- This wheel rotates a robot thumb's turret through 76° and keeps the turret from sliding out of its bearings.
- Datum: z = 0 is the outer face of the rear ball bearing, with z pointing away from it.
- Turret stub: aluminium, 9.53 mm across with a 6.5 mm bore, reaching z = 3.3. Its last 0.5 mm is a lead-in that tapers to 8.9 mm.
- Bearing: the inner ring is 11.6 mm across. The outer ring and the fixed frame are flush with it at z = 0 and must not be touched.
- Pinion: 12 teeth, module 0.5, 20°, profile shift +0.3, 15.5 mm from the axis, z = 0.8 to 3.3.
- Peak torque 2.1 N m in both directions.
- Dry, indoors; 400 a year.

The centre distance settles the teeth: 2 × 15.5 / 0.5 - 12 = 50, shifted in by 0.3 to match the pinion. The outside is 25.7 mm.

An 0.8 mm hub, 11.4 mm across, bears on the inner ring alone and lifts the teeth clear of the frame. With the wheel pressed on, the turret is held endways without a nut.

The bore is 9.5 mm, so the press is 0.03 mm. Retaining compound backs it up, since the stub is hollow aluminium: 2,100 / 4.75 = 442 N. Behind the stub's lead-in 2.8 mm of the bore grips, and over π × 9.5 × 2.8 = 83.6 mm² that is 5.3 MPa of shear.

The tooth load is 2,100 / 12.5 = 168 N on a 2.5 mm face. I use 42CrMo4, turned, hobbed and hardened to 48 HRC. The bore is ground afterwards, because hardening would shift so fine a fit.

The part in CadQuery (millimetres):

```python
"""Turret gear. Here z = 0 is the inner face of the teeth, which is z = 0.8 in the brief."""

import math
import cadquery as cq

TURRET_SHOULDER = 5.7
GEAR_SEAT = 9.5
MODULE = 0.5
PINION_TEETH = 12
TURRET_TEETH = 50
GEAR_WIDTH = 2.5
BACKLASH = 0.04
SHIFT = 0.3


def tan(degrees):
    return math.tan(math.radians(degrees))


def shift(teeth):
    """The pinion's profile is shifted out, and its wheel's as far in."""
    return SHIFT if teeth == PINION_TEETH else -SHIFT


def tip_radius(teeth):
    return MODULE * (teeth / 2 + 1 + shift(teeth))


GEAR_HUB = 0.8


def gear_outline(teeth):
    """Involute teeth of 20 degrees, the first one on +x."""
    pitch = MODULE * teeth / 2
    base, root, top = pitch * math.cos(math.radians(20)), tip_radius(teeth) - 2.25 * MODULE, tip_radius(teeth)
    thickness = MODULE * (math.pi / 2 + 2 * shift(teeth) * tan(20)) - BACKLASH

    def involute(r):
        return math.tan(math.acos(base / r)) - math.acos(base / r)

    def half(r):
        return thickness / (2 * pitch) + involute(pitch) - involute(max(r, base))

    def at(r, side, k):
        a = k * math.tau / teeth + side * half(r)
        return (r * math.cos(a), r * math.sin(a))

    radii = [max(base, root) + (top - max(base, root)) * k / 3 for k in range(4)]
    outline = cq.Workplane("XY").moveTo(*at(root, -1, 0))
    for k in range(teeth):
        if root < base:
            outline = outline.lineTo(*at(base, -1, k))
        outline = (
            outline.spline([at(r, -1, k) for r in radii[1:]], includeCurrent=True)
            .threePointArc(at(top, 0, k), at(top, 1, k))
            .spline([at(r, 1, k) for r in reversed(radii[:-1])], includeCurrent=True)
        )
        if root < base:
            outline = outline.lineTo(*at(root, 1, k))
        outline = outline.threePointArc(at(root, 0, k + 0.5), at(root, -1, k + 1))
    return outline.close()


gear = (
    cq.Workplane("XY")
    .workplane(offset=-GEAR_HUB)
    .circle(TURRET_SHOULDER)
    .extrude(GEAR_HUB)
    .union(gear_outline(TURRET_TEETH).extrude(GEAR_WIDTH))
    .cut(cq.Workplane("XY").circle(GEAR_SEAT / 2).extrude(5, both=True))
)

result = gear
```
